- Leads 1.2 kg/s of air at about 80 °C from a burner box into the eye of a fan wheel turning at 3,600 rpm.
- All on one axis, with y = 0 on the burner side of the box's rear wall:
  - rear wall, 1.9 thick, with a hole of 240.3; the ring is held here;
  - fan housing's wall from y = 46.9 to 49.9, with a hole of 241; no contact needed;
  - the wheel's front disc from y = 112.0 to 113.9, with an eye of 248. Blades begin at a radius of about 135.
- The wheel must never touch it, though the housing is lined up by hand.
- It sees radiant heat from the flame, and damp between frost nights.
- 200 a year; no press tools.

A plain cylinder does this job: a strip of 1.52 mm DC01, laser-cut, rolled, seam welded and painted heat-resistant. A flared inlet would guide the air better, but it needs a spinning tool.

The outside is 240, a close fit in the rear wall's hole, so the ring is centred before it is welded. That leaves 4 mm all round to the wheel's eye and 0.5 mm in the housing's wall.

It is 116 mm long, so it ends 4 mm past the disc's outer face and 2.1 mm past its inner one. Air that leaks back round the disc then has to turn through the narrow gap. The blades begin 15 mm further out, so the end is safe from them. Through the bore of 237 mm the air moves at 1.2 / 0.0441 = 27 m/s.

The part in FreeCAD (millimetres):

```python
"""Inlet ring."""

import FreeCAD as App
import Part
from FreeCAD import Vector

T15 = 1.52
T19 = 1.9
T30 = 3.04
SCROLL_W = 135
IMPELLER_Y = -8
BLADE_W = 60
INLET_D = 240
BOX_GAP = 45
Y = Vector(0, 1, 0)

RING_L = T19 + BOX_GAP + T30 + SCROLL_W + IMPELLER_Y - T30 - BLADE_W - T19 + 4

outer = Part.makeCylinder(INLET_D / 2, RING_L, Vector(0, 0, 0), Y)
inner = Part.makeCylinder(INLET_D / 2 - T15, RING_L, Vector(0, 0, 0), Y)
ring = outer.cut(inner)

result = ring
Part.show(result)
```
